This cross beam carries the rear of a transfer cart on its two drive wheels. The datum is the cart's centreline and the deck's underside, which lies on the beam. It fits between side members 810 mm out on each side. Two lengthways beams, 100 mm wide and 150 mm deep, meet its front face at 140 mm each side. Below it, pads for the wheel bearings reach from 385 to 775 mm out, with the wheels at 625 mm; a misplaced load can put 20 kN on one of them. Cable conduits of 32 mm pass through from front to rear at 425 and 772 mm on the right, 60 mm down. Three M8 bolts hold a bracket with electronics on the rear face, 94 mm down, at 10 mm left and 140 and 290 mm right. One per cart makes 100 a year.

A closed section suits this beam, because the wheels bend it and their drive torque twists it. Rectangular S235 tube, 80 x 150 x 8 mm, is sawn to 1,620 mm and needs no long seams. Its depth matches the lengthways beams, so they lie flush with it above and below. Their upright walls butt against its flat face, but their 8 mm top and bottom plates meet its 12 mm corner radii, and the weld must fill the groove there.

Under upright load the worst bending is at the outer face of a lengthways beam: 20 kN x (625 - 190) mm = 8.7 kN m. On about 121 cm³ that is 72 MPa. A tyre sliding sideways with 12 kN, 369 mm below the beam's middle, can add 4.4 kN m, which makes 108 MPa in all.

The conduit holes are drilled 33 mm through both upright walls, 15 mm above mid-depth, where they cost little strength. Their centres are shifted 0.5 mm outward, so the tube lies against one side. The three M8 threads are cut directly in the 8 mm rear wall, since nobody can hold a nut inside a closed tube. They are cut after welding, so distortion doesn't move them.

CAD program (CadQuery, mm):

```python
"""Rear axle beam.

The origin is the beam's middle, on the cart's centreline and 75 mm below the deck's underside; x points right, y forward and z up.
"""

import cadquery as cq

WIDTH = 1700
HEIGHT = 450
BAND_W = 40
DECK_T = 6
SIDE = WIDTH / 2
TOP = HEIGHT - DECK_T
INNER_X = SIDE - BAND_W
BEAM_H = 150
BEAM_T = 8
AXLE_BEAM_W = 80
AXLE_BEAM_R = 12
BEAM_Z = TOP - BEAM_H / 2
CHANNEL_H = 120
CHANNEL_Z = TOP - CHANNEL_H / 2
CONDUIT_D = 32
TUBE_PLAY = 1
SIGNAL_X = 772
POWER_X = 425
COOLER_X = 140
COOLER_BOLTS, COOLER_BOLT_Z = (-150, 0, 150), 350


def rounded_bar(width, height, radius):
    return cq.Workplane("XY").box(2 * INNER_X, width, height).edges("|X").fillet(radius)


def axle_beam(conduits):
    bore = rounded_bar(AXLE_BEAM_W - 2 * BEAM_T, BEAM_H - 2 * BEAM_T, AXLE_BEAM_R - BEAM_T)
    holes = (
        cq.Workplane("XZ")
        .pushPoints([(x + TUBE_PLAY / 2, CHANNEL_Z - BEAM_Z) for x in conduits])
        .circle((CONDUIT_D + TUBE_PLAY) / 2)
        .extrude(AXLE_BEAM_W, both=True)
    )
    return rounded_bar(AXLE_BEAM_W, BEAM_H, AXLE_BEAM_R).cut(bore).cut(holes)


bolt_holes = (
    cq.Workplane("XZ", origin=(0, -AXLE_BEAM_W / 2, 0))
    .pushPoints([(COOLER_X + x, COOLER_BOLT_Z - BEAM_Z) for x in COOLER_BOLTS])
    .circle(8 / 2)  # M8
    .extrude(2 * BEAM_T, both=True)
)

result = axle_beam([SIGNAL_X, POWER_X]).cut(bolt_holes)
```
